Light enters and leaves the monochromator of a bench spectrophotometer through two narrow openings, and we need 6,000 of these aperture parts a year. Each lies flat on the box's outer wall over an 8 mm port, with an M3 thread 14 mm to either side of the port's centre on a horizontal line, and at the exit a foam ring of 22 mm outside diameter presses on it, centred on the port. The grating has 1,200 upright lines per millimetre, the mirror stands 96.6 mm from the opening, light arrives up to about 5 degrees off the axis, and the band passed must stay below 8 nm with something left for mirror errors.

The band sets the opening. With lines 833 nm apart, 8 nm would allow 8 / 833 x 96.6 = 0.93 mm; I take 0.75 mm, which passes 6.5 nm and leaves the rest to the mirrors. The slot stands upright like the grating's lines and is 2.5 mm high.

The part is laser-cut from 0.3 mm steel foil. A ray 5 degrees off the axis drifts only 0.03 mm within that thickness; in a 2 mm plate it would drift 0.17 mm, almost a quarter of the slot's width. Blackening keeps the face from throwing light back into the instrument.

The plate is 38 x 22 mm. Its height gives the whole foam ring a flat face to seal on, and its length takes two 3.2 mm holes, 28 mm apart, for the M3 screws.

CAD program (build123d, mm):

```python
"""Slit."""

from build123d import *

CUT = Mode.SUBTRACT
M3_CLOSE = 3.2
SLIT_W, SLIT_H, FOIL, SLIT_SCREWS = 0.75, 2.5, 0.3, 28  # 0.75 passes a band of 6.5 nm


def pair(gap):
    return [(-gap / 2, 0), (gap / 2, 0)]


SLIT_PLATE = (38, 22)

with BuildPart() as part:
    with BuildSketch():
        RectangleRounded(*SLIT_PLATE, 2)
        SlotOverall(SLIT_H, SLIT_W, rotation=90, mode=CUT)
        with Locations(pair(SLIT_SCREWS)):
            Circle(M3_CLOSE / 2, mode=CUT)
    extrude(amount=FOIL)

result = part.part
```
